A belt turns the hollow input of the reducer that rolls a robot's forearm, and this pulley sits on that input. The input ends in a flat Ø56 face with a 36 mm bore, which must stay open for cables, and six M3 threads on a 46 mm circle. From that face outward, an HTD 5M belt, 9 mm wide, runs between 3 and 12 mm; the motor's pulley has 30 teeth, guides the belt on the side away from the reducer, and must turn 4/3 as fast. The peak is 6.6 N m, at up to 3,000 rpm. Toward the reducer, everything must fit through a Ø92 opening. The room is closed and dry; 400 pieces are built a year.

A ratio of 4:3 from 30 teeth gives 40 teeth, and so a tip diameter of 62.5 mm. At the 31.8 mm pitch radius, 6.6 N m is a belt pull of about 210 N, light work for aluminium, which also keeps the inertia low.

The toothed part is 11 mm wide for the 9 mm belt. One rim, Ø69, stands on the reducer's side only. The motor's pulley guards the other edge, and with this side open the belt can be slipped on after the reducer is in place.

A recess 2 mm deep fits over the Ø56 input with 0.04 mm of play and centres the pulley. Six M3 screws through the web then drive it by friction. They stand between the 36 mm bore and the tooth roots, so no hub or key is needed and the cable way stays clear.

The blank is turned in one piece with its rim, and the grooves are milled.

CAD program (FreeCAD, mm):

```python
"""Roll pulley. z = 0 is the rim's end toward the reducer; the input's face lies at z = 2, on the recess's floor, and +z points outward from it."""

import math
import FreeCAD as App
import Part
from FreeCAD import Vector

X, Z = Vector(1, 0, 0), Vector(0, 0, 1)


def polar(angle, radius=1):
    return Vector(math.cos(math.radians(angle)), math.sin(math.radians(angle)), 0) * radius


PLAY = 0.04
CLEAR = {3: 3.4, 4: 4.5, 5: 5.5, 6: 6.6, 8: 9, 10: 11, 12: 13.5, 16: 18}


def spun(points):
    """A solid of revolution about z through (radius, z) points."""
    corners = [Vector(r, 0, z) for r, z in points]
    return Part.Face(Part.makePolygon(corners + corners[:1])).revolve(Vector(0, 0, 0), Z, 360)


BELT_PITCH = 5
PITCH_LINE = 0.57
TOOTH_DEPTH, TOOTH_ROOT_R, TOOTH_TIP_R, TOOTH_FLANK = 2.2, 1.56, 0.5, 6  # the groove of ISO 13050 H5M
TEETH_LENGTH = 11
ROLL_TEETH = 40
ROLL_INPUT, ROLL_INPUT_BORE, ROLL_INPUT_CIRCLE = 56, 36, 46
RIM_LENGTH = 4
RECESS_DEPTH = 2
EDGE = 0.4


def tips(teeth):
    return round(teeth * BELT_PITCH / math.pi - 2 * PITCH_LINE, 2)


def toothed(teeth):
    """A pulley's section, with a groove on +x."""
    radius = tips(teeth) / 2
    middle = X * (radius - TOOTH_DEPTH + TOOTH_ROOT_R)
    flank = polar(TOOTH_FLANK)
    foot = middle + polar(90 + TOOTH_FLANK, TOOTH_ROOT_R)

    # the tip's rounding touches the flank at shoulder and the outer circle at land
    start = middle + polar(90 + TOOTH_FLANK, TOOTH_ROOT_R + TOOTH_TIP_R)
    along = start.dot(flank)
    rise = -along + math.sqrt(along ** 2 - start.dot(start) + (radius - TOOTH_TIP_R) ** 2)
    centre = start + flank * rise
    shoulder = foot + flank * rise
    land = centre * (radius / (radius - TOOTH_TIP_R))
    bisector = (shoulder - centre) + (land - centre)
    rounding = centre + bisector * (TOOTH_TIP_R / bisector.Length)

    def below(point):
        return Vector(point.x, -point.y, 0)

    pitch = 360 / teeth
    land_angle = math.degrees(math.atan2(land.y, land.x))
    tooth = [
        Part.Arc(below(land), below(rounding), below(shoulder)).toShape(),
        Part.LineSegment(below(shoulder), below(foot)).toShape(),
        Part.Arc(below(foot), middle - X * TOOTH_ROOT_R, foot).toShape(),
        Part.LineSegment(foot, shoulder).toShape(),
        Part.Arc(shoulder, rounding, land).toShape(),
        Part.Arc(land, polar(pitch / 2, radius), polar(pitch - land_angle, radius)).toShape(),
    ]
    edges = [edge.rotated(Vector(0, 0, 0), Z, k * pitch) for k in range(teeth) for edge in tooth]
    return Part.Face(Part.Wire(edges))


length = RIM_LENGTH + TEETH_LENGTH
rim_r = (round(tips(ROLL_TEETH)) + 6) / 2
recess_r = (ROLL_INPUT + PLAY) / 2
bore_r = ROLL_INPUT_BORE / 2

rim = spun([
    (0, 0), (rim_r - EDGE, 0), (rim_r, EDGE),
    (rim_r, RIM_LENGTH - EDGE), (rim_r - EDGE, RIM_LENGTH), (0, RIM_LENGTH),
])

# the cone chamfers the outer end of the teeth
teeth = toothed(ROLL_TEETH).translated(Z * RIM_LENGTH).extrude(Z * TEETH_LENGTH)
end_r = tips(ROLL_TEETH) / 2 - EDGE
teeth = teeth.common(Part.makeCone(end_r + TEETH_LENGTH, end_r, TEETH_LENGTH, Z * RIM_LENGTH))

inside = spun([
    (0, 0), (recess_r + EDGE, 0), (recess_r, EDGE), (recess_r, RECESS_DEPTH),
    (bore_r + EDGE, RECESS_DEPTH), (bore_r, RECESS_DEPTH + EDGE),
    (bore_r, length - EDGE), (bore_r + EDGE, length), (0, length),
])

wheel = rim.fuse(teeth).removeSplitter().cut(inside)

# hub screws
for k in range(6):
    wheel = wheel.cut(Part.makeCylinder(CLEAR[3] / 2, length, polar(60 * k, ROLL_INPUT_CIRCLE / 2)))

result = wheel.removeSplitter()
Part.show(result)
```
